Below the lowest outlet of a sliding socket column, 73.5 mm of the column's front opening must be closed, so that no finger reaches the mains wires behind. The opening is 45 mm wide; 1.2 mm behind the column's face it has a slot on each side, 2.1 mm wide and reaching 25.2 mm from the middle, into which the piece is slid from the column's end, followed by an end cap. The outlets above are black and the top few millimetres show beside them. It takes no plug load, must meet V-0, and is needed 50,000 times a year.

Wires lie behind it and black outlets sit next to it, so the panel is moulded in the same black PC V0.

The face is 2 mm thick, 44.6 mm wide and 73.4 mm high, which leaves 0.2 mm on each side of the opening and 0.1 mm in the stack. Flanges 1.8 mm thick reach 24.6 mm from the middle and run in the slots with 0.3 mm of play, so the end cap can close the column without a screw in the panel.

Three ribs across the back, 1.1 mm thick and 1.2 mm high, stiffen the face against a finger's push between the slots. The upper and lower front edges have 0.4 mm chamfers, which turn the joint to the next piece into a neat line. The mould parts at the front of the flanges and needs no slides.

The part in FreeCAD (millimetres):

```python
"""Blank panel."""

import FreeCAD as App
import Part
from FreeCAD import Vector

SKIN = 2  # wall of covers and panels
PROFILE_Z = 18
PROFILE_WALL = 1.2
OPENING = 45
SLOT_X, SLOT_W = 25.2, 2.1  # slots for the panels' flanges
TONGUE_X, TONGUE_Z = SLOT_X - 0.6, PROFILE_WALL + 0.1  # edge and front of those flanges
PITCH = 43
FIRST_Z = 113
BLANK_H = FIRST_Z - PITCH / 2 - PROFILE_Z


def panel(height):
    """A face plate from z = 0, with two flanges that run in the profile's slots."""
    width = OPENING - 0.4
    plate = Part.makeBox(width, height, SKIN, Vector(-width / 2, -height / 2, 0))
    front_edges = [
        e for e in plate.Edges if e.BoundBox.ZMax < 0.01 and e.BoundBox.YLength < 0.01
    ]
    plate = plate.makeChamfer(0.4, front_edges)
    inner_x = (OPENING - 3.6) / 2
    flanges = [
        Part.makeBox(TONGUE_X - inner_x, height, SLOT_W - 0.3, Vector(x, -height / 2, TONGUE_Z))
        for x in (-TONGUE_X, inner_x)
    ]
    return plate.multiFuse(flanges)


rib_length = OPENING - 3
ribs = [
    Part.makeBox(rib_length, 1.1, 1.2, Vector(-rib_length / 2, y - 1.1 / 2, SKIN))
    for y in (-BLANK_H / 3, 0, BLANK_H / 3)
]

result = panel(BLANK_H - 0.1).multiFuse(ribs).removeSplitter()
Part.show(result)
```
